A truck battery of 1,341 kg is lowered by crane into an open steel box. We need the box's two end walls, 240 a year.

Datum is the floor the battery stands on. Each wall fits between a front and a rear wall of the box, whose inner faces are 411 apart, and is welded to both. The truck's frame encloses the battery's ends up to 152 above the floor; your wall goes on from there. The battery is 904 high, and its centre of mass lies about 420 up. Its end face will be 2.5 from your wall.

When the truck brakes while moving sideways, the battery leans on one of these walls with up to 2.5 kN. The crane driver can't place the battery to the millimetre, and it must not hang up on the rim.

The wall reaches above the centre of mass, so that it meets the battery's push at that height. The battery wouldn't tip over a lower wall either: it is 1,312 long, so its weight of 13.2 kN holds it down with 8.6 kN m, against 1.05 kN m from the push. I end the wall 455 above the floor, which makes a plate of 409 x 303.

A plate exactly as long as the gap, 411, won't go in where the two welded walls stand a little close. I make it 409 long, which leaves 1 mm at each end for the seam to bridge.

It is welded only at its two ends, so I treat it as a beam of 411 mm span. With 2.5 kN at the middle the moment is 257 N m. A 10 mm plate has 5,050 mm³, which gives 51 MPa. S355 carries that easily, and the thickness also stands up to knocks from the battery.

The upper edge on the battery's side has an 8 mm bevel. With the 2.5 mm gap it catches a battery that comes down about 10 mm off and guides it in.

The plate is laser-cut and then bevelled. It has no holes and no hand, so one piece serves both ends of the box.

The part in build123d (millimetres):

```python
"""Battery side, drawn lying flat. y is the height above the ground, and the floor the battery stands on is at y = 485; the face at z = 10 looks at the battery."""

from build123d import *

LENGTH = 2300
WEB_T = 15
BLOCK_TOP = 637
BLOCK_REAR = LENGTH - WEB_T
WELL_FRONT = 1859
KERB_TOP, BATTERY_WALL, BATTERY_SIDE_T, BATTERY_LEAD_IN = 940, 15, 10, (12, 8)  # the box reaches over the battery's centre of mass, and its rim is bevelled
SEAM_GAP = 1  # at each end, so that the plate goes in between the two welded walls


def outline(*corners):
    """A face through corners (x, y) or (x, y, radius)."""
    with BuildSketch(mode=Mode.PRIVATE) as face:
        Polygon(*[c[:2] for c in corners], align=None)
        for c in corners:
            if len(c) > 2:
                fillet(face.vertices().sort_by_distance((c[0], c[1], 0))[0], c[2])
    return face.sketch


def span(x0, x1, y0, y1, r=0):
    return outline(*[c + ((r,) if r else ()) for c in ((x0, y0), (x1, y0), (x1, y1), (x0, y1))])


half = (BLOCK_REAR - WELL_FRONT - BATTERY_WALL) / 2 - SEAM_GAP
with BuildPart() as wall:
    extrude(span(-half, half, BLOCK_TOP, KERB_TOP), BATTERY_SIDE_T)
    chamfer(wall.edges().group_by(Axis.Z)[-1].sort_by(Axis.Y)[-1], BATTERY_LEAD_IN[1])

result = wall.part
```
